Please design the pinion that drives the output wheel of a small servo. It turns at up to 145 rpm on a fixed, hardened pin of 1.995 mm, greased, and passes 0.62 N·m at stall.

Heights are from its lower end, which rests on another gear:
- 0 to 5 mm: the output wheel, brass, 26 teeth, module 0.6, 25° pressure angle, profile shift 0.05, its axis 11 mm away. The ratio is 2.6.
- 5.3 to 7.5 mm: a steel wheel, 13.3 mm across its tooth roots, is fixed on the pinion and drives it. Its hole can have any shape that we can broach.
- 7.7 mm: a fixed face above.

Play at the steering horn matters, so the pinion must run closely on its pin. Yearly need: 50,000.

The ratio calls for 10 teeth. At 25° that few would be undercut, so the profile is shifted by 0.3, which also leaves 1.42 mm of metal between root and bore.

The wheel has to pass 0.62 N·m over 2.2 mm of height. I let the teeth run on through the upper end, turned down to 6.43 mm, and press them into a toothed hole of 6.4 mm. The teeth carry the torque and the press fit only centres and holds. It also lets the hob run straight through, and the step left at 5.3 mm seats the wheel.

The bore is reamed to 2.02 mm. Pressing the wheel on should close it by about 0.01 mm inside the wheel, which leaves 0.015 mm of running play there. Further down the bore keeps its reamed size, and the play is up to 0.025 mm, still a close running fit.

The material is 42CrMo4 bar, bought tempered: hard enough against brass, still soft enough to hob and ream, and not distorted by a later heat treatment.

The model, in CadQuery:

```python
"""Third pinion, drawn upside down: z = 0 is its upper end, which takes the wheel, and its lower end is at z = 7.5."""

import math
import cadquery as cq

LEAD = 0.3
BREAK = 0.1


class Teeth:
    def __init__(self, count, module, shift, backlash=0, angle=20, topping=0):
        self.count = count
        self.module = module
        self.shift = shift
        self.backlash = backlash
        self.angle = angle
        self.topping = topping  # turned off tips that would be too pointed

    @property
    def pitch_r(self):
        return self.module * self.count / 2

    @property
    def tip_r(self):
        return self.pitch_r + self.module * (1 + self.shift) - self.topping

    @property
    def root_r(self):
        return self.pitch_r - self.module * (1.25 - self.shift)

    def half_angle(self, r):
        """Half the angle that a tooth covers at radius r."""
        pressure = math.radians(self.angle)
        thickness = self.module * (math.pi / 2 + 2 * self.shift * math.tan(pressure)) - self.backlash
        roll = math.acos(min(self.pitch_r * math.cos(pressure) / r, 1))
        return math.degrees(thickness / (2 * self.pitch_r) + math.tan(pressure) - pressure - math.tan(roll) + roll)


PINION_3 = Teeth(10, 0.6, 0.3, 0.04, 25, 0.04)
WHEEL_1_Z = 23.8
WHEEL_1_H = 0.8
PINION_1_H = 2
WHEEL_3_Z, WHEEL_3_H, STUB_3_D = 31.9, 2.2, 6.4
PINION_3_Z = WHEEL_1_Z + WHEEL_1_H + PINION_1_H  # the third gear rides on the first
PINION_3_H = WHEEL_3_Z - PINION_3_Z
PRESS = 0.03
INSERT_BORE = 2
RUN_PLAY, SEAT_PLAY = 0.015, 0.005  # of what turns on a ground pin, and of the centre pin in its inserts
CENTRE_PIN_D = INSERT_BORE - SEAT_PLAY
BORE_CLOSURE = 0.01  # of the first and the third pinion, as its wheel is pressed on
PINION_BORE = round(CENTRE_PIN_D + RUN_PLAY + BORE_CLOSURE, 2)


def polar(r, angle):
    return r * math.cos(math.radians(angle)), r * math.sin(math.radians(angle))


def tooth_gaps(teeth, height):
    """The gaps that the hob cuts, with a tooth on +x."""
    half_pitch = 180 / teeth.count
    start_r = teeth.pitch_r * math.cos(math.radians(teeth.angle))
    radii = (start_r, (2 * start_r + teeth.tip_r) / 3, teeth.tip_r + teeth.module / 10)
    flank = [polar(r, half_pitch - teeth.half_angle(r)) for r in radii]
    foot = polar(teeth.root_r, half_pitch - teeth.half_angle(start_r))
    mouth = (teeth.tip_r + teeth.module, flank[-1][1])
    far_flank = [(x, -y) for x, y in flank]
    gap = (
        cq.Workplane("XY")
        .moveTo(*foot)
        .lineTo(*flank[0])
        .threePointArc(flank[1], flank[2])
        .lineTo(*mouth)
        .lineTo(mouth[0], -mouth[1])
        .lineTo(*far_flank[2])
        .threePointArc(far_flank[1], far_flank[0])
        .lineTo(foot[0], -foot[1])
        .threePointArc((teeth.root_r, 0), foot)
        .close()
        .extrude(height)
        .val()
    )
    return (
        cq.Workplane("XY")
        .polarArray(0, half_pitch, 360, teeth.count)
        .eachpoint(lambda loc: gap.moved(loc))
    )


def pinion_profile(teeth, face, stub_d, stub_h, lead):
    """A pinion's turned outside, from the end of its stub: (radius, z)."""
    stub_r, top = (stub_d + PRESS) / 2, stub_h + face
    return [(stub_r - lead, 0), (stub_r, lead), (stub_r, stub_h), (teeth.tip_r, stub_h), (teeth.tip_r, top - BREAK), (teeth.tip_r - BREAK, top)]


teeth = PINION_3
face = PINION_3_H
stub_d = STUB_3_D
stub_h = WHEEL_3_H
lead = LEAD

r, top = PINION_BORE / 2, stub_h + face
result = (
    cq.Workplane("XZ")
    .polyline([(r, lead), (r + lead, 0), *pinion_profile(teeth, face, stub_d, stub_h, lead), (r + lead, top), (r, top - lead)])
    .close()
    .revolve(360, (0, 0, 0), (0, 1, 0))
    .cut(tooth_gaps(teeth, top))
)
```
